Pupils switch the robot on and off with a push button in the top of its control unit. You design the button's cap.

Depths are in mm below the cover's top face, on the button's axis. The cover is 1.5 thick and has an 8.6 hole. Below it there is a round space 11 across. The latching switch has a rectangular stem, 2 × 2.5, that stands 3.3 above its body when latched. The stem's top is at 4.4 when off, 5.6 when latched on, and 6.4 when pressed fully. The body's top is at 8.9.

A finger must be able to press it fully, and see or feel whether it is on. The cap must not come out through the cover, even if pulled. Finger force is about 5 N. One per robot, 3,000 a year.

The cap follows a stem that moves 2 mm in all, inside a fixed hole. I mould it in ABS, 8 mm across, which leaves 0.3 mm round it.

Its edge is flush with the cover when off and 1.2 mm lower when on, so the state can be felt. The top is crowned by 1.1 mm. A finger then needs to push the crown only 0.9 mm below the cover to work the latch.

A flange 9.8 mm across can't pass the 8.6 mm hole. When off it lies 0.2 mm under the cover, so the cover keeps the cap in.

Below it a 5 mm neck takes the stem in a pocket 2.3 mm deep. Two crush ribs pinch the stem by 0.2 mm. When fully pressed, the neck still stays 0.2 mm above the switch's body. A 1.6 mm hole up the middle thins the centre to 1.6 mm under the crown. The ring round the hole is still over 3 mm thick, so the crown can sink slightly there. That costs looks, not fit or feel.

CAD program (build123d, mm):

```python
"""Power cap. z points up, and z = 0 is the neck's lower end, 7.9 below the cover's top face when latched on.
CTRL_H and BOARD_Z are heights above the control unit's underside."""

from build123d import *

LOW = (Align.CENTER, Align.CENTER, Align.MIN)
DRAFT = 0.6
WALL = 1.6
BORE_PLAY, CRUSH, CRUSH_RIB_R = 0.06, 0.2, 0.4  # the cap grips the stem by ribs that yield 0.2 across the pocket
CTRL_H = 22
DECK_T = 1.5
BUTTON_D = 8
BUTTON_SINK = 1.2
BUTTON_CROWN = 1.1  # a finger presses the crown 0.9 below the cover to work the latch
BUTTON_FLANGE_D = 9.8
BUTTON_FLANGE_T = 0.9
BOARD_T = 1.6
BOARD_Z = 5
BOARD_TOP = BOARD_Z + BOARD_T
POWER_BODY = (5.8, 5.8, 6.5)
POWER_STEM = (2, 2.5, 3.3)
POWER_GRIP = 2.3
POWER_NECK_D = 5


def core_pins(plane, points, diameter, depth, draft=DRAFT):
    """Cored holes that start on the plane and narrow along its normal."""
    with BuildPart() as pins:
        with BuildSketch(plane), Locations(*points):
            Circle(diameter / 2)
        extrude(amount=depth, taper=draft)
    return pins.part


POWER_CAP_Z = BOARD_TOP + POWER_BODY[2] + POWER_STEM[2] - POWER_GRIP
POWER_CAP_H = CTRL_H - BUTTON_SINK - POWER_CAP_Z
POWER_FLANGE_Z = POWER_CAP_H - DECK_T - 0.2 - BUTTON_FLANGE_T

with BuildPart() as cap:
    with BuildSketch(Plane.XZ):
        with BuildLine():
            side = Polyline((0, POWER_CAP_H + BUTTON_CROWN), (0, POWER_FLANGE_Z), (BUTTON_D / 2, POWER_FLANGE_Z), (BUTTON_D / 2, POWER_CAP_H))
            TangentArc(side @ 0, side @ 1, tangent=(1, 0))
        make_face()
    revolve()
    with Locations((0, 0, POWER_FLANGE_Z)):
        Cylinder(BUTTON_FLANGE_D / 2, BUTTON_FLANGE_T, align=LOW)
    with BuildSketch(Plane.XY.offset(POWER_FLANGE_Z)):
        Circle(POWER_NECK_D / 2)
    extrude(amount=-POWER_FLANGE_Z, taper=DRAFT)
    with BuildSketch():
        Rectangle(POWER_STEM[0] + BORE_PLAY, POWER_STEM[1] + BORE_PLAY)
        with PolarLocations((POWER_STEM[0] - CRUSH) / 2 + CRUSH_RIB_R, 2):
            RegularPolygon(CRUSH_RIB_R, 3, rotation=180, mode=Mode.SUBTRACT)
    extrude(amount=POWER_GRIP, mode=Mode.SUBTRACT)
    add(core_pins(Plane.XY, [(0, 0)], WALL, POWER_CAP_H + BUTTON_CROWN - WALL), mode=Mode.SUBTRACT)

result = cap.part
```
